Please design the pivot that joins a leg's rod eye to the frame of its upper universal joint, on our motion platform.

The eye is 22 wide, sits in the middle and has a 15 mm bore. An M6 set screw enters the eye from above, at mid-width, and must keep your part from turning or shifting in it. On each side a tapered roller bearing of 15 mm bore carries the load; its load centre lies 24 from the middle. The frame's outer faces are 53 apart. Over each comes a cap with a 15.1 recess, which your part must enter by 1 mm to centre it. A central M6 screw, reaching 11.5 mm into your part, draws cap and bearing inward.

In hard sways the load repeats at 3,200 N; the drives' peak is 9,500 N. The bearings are greased and sealed. 240 a year.

Length follows from the caps: 53 plus 1 at each end makes 55. The diameter is 15 throughout, ground to suit eye and bearings, with 0.5 chamfers and an M6 thread 15 deep in each end.

The set screw needs a flat, and it falls just where the pin bends most. I make it 8 long and only 1 deep, and let it run out at both ends in a radius of 3, because a sharp step there would start a fatigue crack.

With the flat, the section modulus is about 307 mm³. Taking the eye's load as spread over its width, 4,750 × (24 − 5.5) / 307 gives 286 MPa at the drives' peak, below the 340 MPa or so at which C45 yields. The repeated 3,200 N gives 96 MPa. So plain C45 bar, turned, milled for the flat and ground, is enough.

The model, in CadQuery:

```python
"""Upper pin."""

import cadquery as cq

PIVOT_D = 15
CAP_PILOT = (15.1, 1)  # the shaft's end stands in the cap, and centres it and the outer sealing disc
PIVOT_TAP = 15
FRAME_W = 53
PIN_FLAT = (8, 1, 3)
LEAD_IN = 0.5
COARSE = {3: 0.5, 4: 0.7, 5: 0.8, 6: 1, 8: 1.25, 10: 1.5, 20: 2.5}


def tapped(body, face, d, depth):
    """A blind coarse thread; its core runs two pitches deeper."""
    return (
        body.faces(face)
        .workplane()
        .cboreHole(d - COARSE[d], d, depth, depth + 2 * COARSE[d])
    )


def pin_half(width):
    return width / 2 + CAP_PILOT[1]


width = FRAME_W

half, (flat, deep, run_out) = pin_half(width), PIN_FLAT
pin = (
    cq.Workplane("XY")
    .circle(PIVOT_D / 2)
    .extrude(half, both=True)
    .edges("%CIRCLE and (>Z or <Z)")
    .chamfer(LEAD_IN)
)
pin = tapped(pin, ">Z", 6, PIVOT_TAP)
pin = tapped(pin, "<Z", 6, PIVOT_TAP)

flat_cut = (
    cq.Workplane("XY")
    .box(PIVOT_D, PIVOT_D, flat + 2 * run_out)
    .edges("|X")
    .fillet(run_out)
    .translate((0, PIVOT_D - deep, 0))
)
result = pin.cut(flat_cut)
```
